Behind this cover lies the battery of an indoor serving robot; technicians take it off to slide the pack out, and it must keep mop water and spills from running in. It closes an opening 120 mm wide, from the base's lower rim at 22 mm above the floor up to 140 mm, in a painted shell that curves both ways. Five M5 rivet nuts stand in the shell at x = ±69 with heights of 45 and 140 mm, and at x = 0 with a height of 149 mm, their heads 1 mm proud; foam tape 6 mm wide and 3 mm thick seals the joint when squeezed by about a quarter. Only knocks from shoes and chair legs load it, and 300 are made a year.

Since the shell curves both ways, a flat cover would gape. I form the hatch from ABS sheet to the same curve, 2.15 mm outside the shell, and paint it to match.

That gap is the nut head's 1 mm, a 1 mm washer and its bond. The screws therefore pull up to a hard stop, and the 3 mm tape is always squeezed by 28 %, however hard they are tightened.

The hatch is 164 x 141 mm, so it laps the opening by 22 mm at the sides and 23 at the top. That holds the tape along the very edge, where no groove can catch water, with the screws inside it. The bottom ends level with the rim and has no lap, so anything that gets in drains out. The wall is 3 mm, the corners have a 10 mm radius, and the five holes are 5.5 mm, drilled in a jig.

The part in FreeCAD (millimetres):

```python
"""Hatch."""

import math
import FreeCAD as App
import Part
from FreeCAD import Vector

SIDES = (1, -1)  # left, right
BODY_WALL = 3
DRAFT = 2  # degrees by which a half shell leans in from its seam
SEAM = 0.15
FAR = 600  # a cut of this size passes through any shell
FRONT, BACK = 270, 90  # angles round a section
RIM_Z = 22
BUMPER_ROWS = [(8, 256, 242, 277, 2.7, 2.7), (70, 254, 240, 275, 2.7, 2.7), (125, 249, 235, 269, 2.7, 2.7), (182, 241, 229, 260, 2.7, 2.7)]
HATCH_W, HATCH_TOP, RIVET_HEAD, COVER_WASHER_T = 164, 163, 1, 1
HATCH_GAP = RIVET_HEAD + COVER_WASHER_T + SEAM  # the hatch stops on the rivet nuts' heads by bonded washers, with its seal squeezed by 28 %
HATCH_SCREWS = [*[(sx * 69, z) for sx in SIDES for z in (45, 140)], (0, 149)]
CLEAR = {3: 3.4, 4: 4.5, 5: 5.5, 6: 6.6, 8: 9}  # clearance holes


def level(rows, y=0):
    """A cage: for each row the front, widest and back point (y, z), then half width and the two fullnesses."""
    return tuple((y - front, z, y, z, y + back, z, half, *full) for z, half, front, back, *full in rows)


BUMPER = level(BUMPER_ROWS)


def blend(cage, t):
    """The row at t (0 to 1) on the cubic B-spline that the cage controls."""
    knots = [0] * 3 + list(range(len(cage) - 2)) + [len(cage) - 3] * 3
    t *= len(cage) - 3
    k = min(max(int(t), 0), len(cage) - 4)
    rows = cage[k:k + 4]
    for depth in (1, 2, 3):
        shares = [(t - knots[k + j]) / (knots[k + j + 4 - depth] - knots[k + j]) for j in range(depth, 4)]
        rows = [[u + (v - u) * share for u, v in zip(a, b)] for a, b, share in zip(rows, rows[1:], shares)]
    return rows[0]


def skin_point(cage, t, angle, inset=0.0, side=None):
    """The point at t along the body and at an angle round it, inset along the normal. side: the half whose draft it has."""
    if inset:
        round_it = skin_point(cage, t, angle + 0.5, 0, side) - skin_point(cage, t, angle - 0.5, 0, side)
        along_it = skin_point(cage, t + 1e-4, angle, 0, side) - skin_point(cage, t - 1e-4, angle, 0, side)
        return skin_point(cage, t, angle, 0, side) - round_it.cross(along_it).normalize() * inset
    y0, z0, y1, z1, y2, z2, half, n_front, n_back = blend(cage, t)
    c, s = math.cos(math.radians(angle)), math.sin(math.radians(angle))
    n = n_back if s > 0 else n_front
    r = (abs(c) ** n + abs(s) ** n) ** (-1 / n)
    u, v, length = r * c, r * s, math.hypot(y2 - y0, z2 - z0) / 2
    lean = math.tan(math.radians(DRAFT)) * (abs(v) if side is None else r * math.cos(math.radians(angle - side)))
    u *= 1 - lean * length / half
    y, z = (mid + v * (back - front) / 2 + v * v * ((back + front) / 2 - mid) for front, mid, back in ((y0, y1, y2), (z0, z1, z2)))
    return Vector(half * u, y, z)


def skin(cage, inset, side, points=24):
    """The solid lofted through the cage's sections, inset by a wall: one half only, a little past its seam."""
    count = max(4 * (len(cage) - 3), 6)
    angles = [side + 210 * (j / points - 0.5) for j in range(points + 1)]
    sections = []
    for k in (0, 0.25, 0.55, *range(1, count), count - 0.55, count - 0.25, count):
        ring = [skin_point(cage, k / count, angle, inset, side) for angle in angles]
        if k in (0, count):  # the ends are flat
            way = (skin_point(cage, k / count, BACK) - skin_point(cage, k / count, FRONT)).cross(Vector(1, 0, 0)).normalize()
            height = ring[points // 2].dot(way)
            ring = [p + way * (height - p.dot(way)) for p in ring]
        curve = Part.BSplineCurve()
        curve.interpolate(Points=ring, Parameters=[float(j) for j in range(points + 1)])
        sections.append(Part.Wire([curve.toShape(), Part.LineSegment(ring[-1], ring[0]).toShape()]))
    return Part.makeLoft(sections, True, False, False, 8)


def solve(error, low, high):
    """Where error() changes its sign between low and high."""
    for _ in range(30):
        mid = (low + high) / 2
        low, high = (mid, high) if (error(mid) > 0) == (error(low) > 0) else (low, mid)
    return low


def row_at(cage, z):
    return solve(lambda t: blend(cage, t)[3] - z, 0, 1)


def seat(cage, x, z, side):
    """The point of a level body at x and z on its front or back, and the normal that faces out there."""
    t = row_at(cage, z)
    angle = solve(lambda a: skin_point(cage, t, a).x - x, side - 90, side + 90)
    at = skin_point(cage, t, angle)
    out = at - skin_point(cage, t, angle, 1)
    return at, out


HATCH_SEATS = [seat(BUMPER, x, z, BACK) for x, z in HATCH_SCREWS]

# the outline, through the back of the bumper only
hatch = Part.makeBox(HATCH_W, FAR - 100, HATCH_TOP - RIM_Z, Vector(-HATCH_W / 2, 100, RIM_Z))
hatch = hatch.makeFillet(10, [e for e in hatch.Edges if e.BoundBox.YLength > 1])

hatch = hatch.common(skin(BUMPER, -HATCH_GAP - BODY_WALL, BACK))
hatch = hatch.cut(skin(BUMPER, -HATCH_GAP, BACK))
for at, out in HATCH_SEATS:
    hatch = hatch.cut(Part.makeCylinder(CLEAR[5] / 2, 20, at - out * 10, out))

result = hatch
Part.show(result)
```
